At the tail of a small quadcopter, two antennas need a holder that bends in a crash and comes off without tools once the roof plate is removed. It goes on two round posts, 3.5 mm in diameter and 21.2 mm apart, which rise 25 mm from the floor to the roof and are taken up to 17.5 mm by another part's sleeves, 5.8 mm in diameter, behind which that part leaves a width of 29.4 mm free; the 2 mm roof plate ends 2.7 mm behind the posts' axes, with a notch 12 mm wide that reaches 0.7 mm ahead of them. The video antenna, with a stem of 3.5 to 4 mm, should point back and about 35 degrees up, the receiver's 1.5 mm antenna lies across the tail clear of any wall, and hot air from a video unit 14.5 mm high must get out between the posts. The yearly need is 2,000.

A rigid holder would snap or break the antenna, so this one is moulded in TPU.

Two sleeves with 3.2 mm bores grip the posts by 0.3 mm. They fill the height from 17.5 mm up and stand 0.2 mm proud, so the roof plate pinches them and no screw is needed. A tongue fills the notch in the roof with 0.1 mm of play.

A 1.4 mm wall behind the posts carries a boss 10 mm wide, with a bore rising at 35 degrees. The bore is 4 mm at the mouth and narrows to 3.2 mm after 3 mm, where it grips either size of stem. It slants across the mould's opening, so it is drilled afterwards in a jig.

Two clips hold the thin antenna 1 mm clear of the wall. Their 1.4 mm bores grip it, and the 1 mm mouths let it snap in. Between them the wall is open from below up to 16.5 mm, above the unit's top, for the hot air.

The model, in CadQuery:

```python
"""Antenna mount.

The origin lies on the floor, midway between the two posts in X and 59.5 ahead of their axes. The tail points to -Y and the roof lies to +Z.
"""

import math
import cadquery as cq

PLATE_T = 2.5
TOP_T = 2
BAY_H = 20
GUARD_H = 5
Z_ARM = GUARD_H
Z_UPPER = Z_ARM + PLATE_T
Z_DECK = Z_UPPER + PLATE_T
Z_TOP = Z_DECK + BAY_H
BODY_H = Z_TOP - Z_ARM  # from the floor to the roof plate
FIT = 0.3  # the wings stop this far short of the plane of the antenna's mouth
PINCH = 0.2  # the top plate squeezes the TPU pieces by this before it seats on metal
SQUEEZE = 0.3  # interference of TPU and silicone that is pushed in by hand
DRAFT = 1
LEAN = math.tan(math.radians(DRAFT))
CUT_PLAY = 0.1  # off each routed or milled edge that meets another
LEAD_IN = 0.3
STANDOFF_D = 3.5
SLEEVE_D = 5.8
REAR_POST = (10.6, -59.5)
VIDEO_H = 14.5
TAIL_HALF = 14.6
TONGUE_HALF, TONGUE_Y = 6, -58.8
LINER_WALL, AIR_GAP = 1, 2  # the liner is the other part on the posts: a hood over the video unit, with this gap for air
LINER_H = VIDEO_H + AIR_GAP + LINER_WALL
MOUNT_H, MOUNT_HEM_Z, MOUNT_WALL = BODY_H + TOP_T, 11, 1.4
MOUNT_FRONT_Y = REAR_POST[1] - SLEEVE_D / 2
BOSS_HALF = 5
WING_TOP = (TAIL_HALF, -64, MOUNT_H)
WING_KNEE = [(TAIL_HALF, -64.9, 22), (BOSS_HALF, -68.6, 22)]
WING_TUCK_Z = 18.5  # where the wings have drawn in to the wall
ANTENNA_D, ANTENNA_ANGLE, ANTENNA_MOUTH = 4, 35, (-69.4, 25.6)
STEM_D, THROAT_Z = 3.5, 3  # that far in, the bore narrows and grips the stem of the antenna
THROAT_D = STEM_D - SQUEEZE
BOSS_ABOVE, BOSS_BELOW, BOSS_L = 3.3, 4, 3.6  # from the antenna's axis, and back along it
CLIP_X, CLIP_T, CLIP_Y = 10.8, 1.8, -67.4  # receiver antenna clips
CLIP_H, CLIP_BORE, CLIP_MOUTH, CLIP_SEAT_Y = 4, 1.4, 1, -65.6  # for a 1.5 dipole, which lies 1 clear of the wall
EXHAUST = [(5, 16.5, 1.5), (6.5, MOUNT_HEM_Z)]


def turned(corners, angle):
    cos, sin = math.cos(math.radians(angle)), math.sin(math.radians(angle))
    return [(x * cos - y * sin, x * sin + y * cos) for x, y in corners]


def facet(corners, inside):
    """The plane through three corners, facing away from the point inside."""
    a, b, c = [cq.Vector(*corner) for corner in corners]
    normal = (b - a).cross(c - a)
    return cq.Plane(origin=a, xDir=b - a, normal=normal if normal.dot(a - cq.Vector(*inside)) > 0 else normal * -1)


def turned_solid(profile):
    """A solid of revolution about Z through the corners (radius, z)."""
    return cq.Workplane("XZ").polyline(profile).close().revolve(360, (0, 0, 0), (0, 1, 0))


def gripping_bore(shaft, length):
    """A bore in TPU that is pushed down over a shaft, with its lead-in at z = 0."""
    r = (shaft - SQUEEZE) / 2
    return turned_solid([(0, 0), (r + LEAD_IN, 0), (r, LEAD_IN), (r, length), (0, length)])


ANTENNA_SEAT = cq.Plane(
    origin=(0, *ANTENNA_MOUTH),
    xDir=(1, 0, 0),
    normal=(0, math.cos(math.radians(ANTENNA_ANGLE)), -math.sin(math.radians(ANTENNA_ANGLE))),
)


def antenna_bore():
    """From the mouth inward, along the antenna."""
    through = (TONGUE_Y - ANTENNA_MOUTH[0]) / math.cos(math.radians(ANTENNA_ANGLE))
    bore = turned_solid([(0, 0), (ANTENNA_D / 2, 0), (ANTENNA_D / 2, THROAT_Z), (THROAT_D / 2, THROAT_Z + LEAD_IN),
                         (THROAT_D / 2, through), (0, through)])
    return cq.Workplane(obj=bore.val().moved(ANTENNA_SEAT.location))


def antenna_mount_blank():
    """Its sleeves grip the rear standoffs, and are pinched between the liner's sleeves and the top plate."""
    inside = (0, MOUNT_FRONT_Y, BODY_H)
    mouth_y, mouth_z = ANTENNA_MOUTH
    wall_y, post_x, post_y = MOUNT_FRONT_Y - MOUNT_WALL, *REAR_POST
    boss_corners = turned([(BOSS_L, BOSS_ABOVE), (0, BOSS_ABOVE), (0, -BOSS_BELOW)], -ANTENNA_ANGLE)
    root, lip, (chin_y, chin_z) = [(mouth_y + y, mouth_z + z) for y, z in boss_corners]
    throat = (wall_y, chin_z + (chin_y - wall_y) * math.tan(math.radians(ANTENNA_ANGLE)))
    knee_out, knee_in = WING_KNEE
    facets = [[(0, wall_y, MOUNT_H), (TAIL_HALF, wall_y, MOUNT_H), (0, wall_y - 1, MOUNT_H - LEAN)], [WING_TOP, knee_out, knee_in],
              [knee_out, knee_in, (BOSS_HALF, wall_y, WING_TUCK_Z)]]
    tongue_y, clip_z = TONGUE_Y - CUT_PLAY, MOUNT_HEM_Z + CLIP_H / 2

    tongue = (
        cq.Workplane("YZ")
        .polyline([(MOUNT_FRONT_Y, MOUNT_H), (tongue_y, MOUNT_H), (tongue_y, BODY_H),
                   (MOUNT_FRONT_Y, BODY_H - (tongue_y - MOUNT_FRONT_Y) / 2)])
        .close()
        .extrude(TONGUE_HALF - CUT_PLAY, both=True)
        .edges("|Z and >Y")
        .fillet(1.3)
    )

    reach = 10
    drafted = (
        cq.Workplane("XY")
        .polyline([(BOSS_HALF, wall_y), (BOSS_HALF - reach * LEAN, wall_y - reach),
                   (-BOSS_HALF + reach * LEAN, wall_y - reach), (-BOSS_HALF, wall_y)])
        .close()
        .extrude(2 * MOUNT_H)
    )
    boss = (
        cq.Workplane("YZ")
        .polyline([(wall_y, root[1]), root, lip, (chin_y, chin_z), throat])
        .close()
        .extrude(BOSS_HALF, both=True)
        .edges("|X")
        .edges(">Z or <Y")
        .fillet(0.5)
        .intersect(drafted)
    )

    wing = (
        cq.Workplane("XY")
        .box(TAIL_HALF, wall_y - knee_in[1], MOUNT_H, centered=False)
        .translate((0, knee_in[1], 0))
    )
    for corners in facets:
        wing = wing.cut(cq.Workplane(facet(corners, inside)).rect(100, 100).extrude(100))
    wing = wing.cut(cq.Workplane(ANTENNA_SEAT).workplane(offset=FIT).rect(100, 100).extrude(-100))

    wall = (
        cq.Workplane("XY")
        .box(TAIL_HALF, MOUNT_WALL, MOUNT_H - MOUNT_HEM_Z, centered=False)
        .translate((0, wall_y, MOUNT_HEM_Z))
    )

    # sleeve for the rear standoff
    sleeve = (
        cq.Workplane("XY", origin=(0, 0, LINER_H))
        .moveTo(post_x - SLEEVE_D / 2 - CUT_PLAY, MOUNT_FRONT_Y)
        .lineTo(post_x - SLEEVE_D / 2, post_y)
        .threePointArc((post_x, post_y + SLEEVE_D / 2), (post_x + SLEEVE_D / 2, post_y))
        .lineTo(TAIL_HALF, MOUNT_FRONT_Y)
        .close()
        .extrude(BODY_H + PINCH - LINER_H)
        .cut(gripping_bore(STANDOFF_D, BODY_H).translate((post_x, post_y, LINER_H)))
    )

    # two jaws, with a flared mouth
    clip_seat = cq.Workplane("YZ", origin=(CLIP_X - CLIP_T / 2, CLIP_SEAT_Y, clip_z))
    flare_y, flare_z = CLIP_Y - CLIP_SEAT_Y, CLIP_MOUTH / 2 + LEAD_IN
    flare = [(0, CLIP_MOUTH / 2), (-CLIP_BORE / 2, CLIP_MOUTH / 2), (flare_y, flare_z),
             (flare_y, -flare_z), (-CLIP_BORE / 2, -CLIP_MOUTH / 2), (0, -CLIP_MOUTH / 2)]
    clip = (
        cq.Workplane("YZ", origin=(CLIP_X - CLIP_T / 2, 0, 0))
        .polyline([(wall_y, MOUNT_HEM_Z), (CLIP_Y, MOUNT_HEM_Z + LEAD_IN),
                   (CLIP_Y, MOUNT_HEM_Z + CLIP_H - LEAD_IN), (wall_y, MOUNT_HEM_Z + CLIP_H)])
        .close()
        .extrude(CLIP_T)
        .edges("|X and <Y")
        .fillet(0.3)
        .cut(clip_seat.circle(CLIP_BORE / 2).extrude(CLIP_T))
        .cut(clip_seat.polyline(flare).close().extrude(CLIP_T))
    )

    (top_x, top_z, exhaust_r), (hem_x, hem_z) = EXHAUST
    exhaust = (
        cq.Workplane("XZ", origin=(0, MOUNT_FRONT_Y, 0))
        .polyline([(top_x, top_z), (hem_x, hem_z), (-hem_x, hem_z), (-top_x, top_z)])
        .close()
        .extrude(MOUNT_WALL)
        .edges("|Y and >Z")
        .fillet(exhaust_r)
    )

    half = wing.union(wall).union(sleeve).union(clip)
    return half.union(half.mirror("YZ")).union(boss).cut(exhaust).union(tongue)


result = antenna_mount_blank().cut(antenna_bore())
```
